When a survey drone's parachute lid is released, something has to push the packed canopy up out of its bay. The bay is 76 mm wide and 130 mm long, with 3 mm end walls that each have two upright slots, 8.6 mm wide, 70 mm high and 22 mm either side of the centreline; below, a coil spring 66 mm across stands at the bay's centre and pushes with 17 N, falling to 5 N after 65 mm. A seat glued under the moving part stands inside the spring's end and keeps it centred; a pin in a 3.2 mm hole centres the seat for gluing. Below the moving part, windows open into the fuselage: one of 110 × 22 mm in each side of the bay and one of 54 × 18 mm in each end wall. The pack measures 68 × 122 mm and weighs 170 g, the moving part must stay in the aircraft, and 1,500 are needed yearly.

The part must rise straight, stop by itself and never jam. I use a flat plate of 3 mm plywood, laser-cut. It is stiff enough to spread 17 N from the spring's ring over the pack, and it glues to the spring's seat.

The plate is 74 × 129 mm, which leaves 1 mm at each side and 0.5 mm at each end, so no fabric is likely to slip past it. Two tabs at each end, 8 mm wide, run in the walls' slots. They reach 7 mm past the bay's end, through the 3 mm wall and 4 mm beyond, so the plate can't drop out of a slot when it shifts. Between the slots' ends they give 67 mm of movement: 65 mm up, and 2 mm down for packing.

A plate that fills its bay works like a piston. The windows below it let the air in: they have about 6,600 mm², against some 330 mm² for the gap round the edge. Six slots of 20 × 10 mm in the plate add about three times the area of that gap, but only once the pack has lifted off, because it covers them all. They lie outside the spring. The 3.2 mm centre hole takes the assembly pin.

The part in CadQuery (millimetres):

```python
"""Ejector."""

import cadquery as cq

PLY = 3
FRAME_X = 38
CHUTE_BAY_Y = (-323, -193)
EJECTOR_TAB_X, EJECTOR_TAB_W = 22, 8


def extent(ends):
    return abs(ends[1] - ends[0])


tabs = (
    cq.Workplane("XY")
    .pushPoints([(-EJECTOR_TAB_X, 0), (EJECTOR_TAB_X, 0)])
    .box(EJECTOR_TAB_W, extent(CHUTE_BAY_Y) + 14, PLY, centered=(True, True, False))
    .edges("|Z")
    .fillet(2)
)

plate = (
    cq.Workplane("XY")
    .box(2 * FRAME_X - 2, extent(CHUTE_BAY_Y) - 1, PLY, centered=(True, True, False))
    .edges("|Z")
    .fillet(4)
    .union(tabs)
    .faces(">Z")
    .workplane(origin=(0, 0, PLY))
    .rarray(20, 96, 3, 2)
    .slot2D(20, 10, 90)
    .cutThruAll()
    .faces(">Z")
    .workplane(origin=(0, 0, PLY))
    .circle(1.6)
    .cutThruAll()
)

result = plate
```
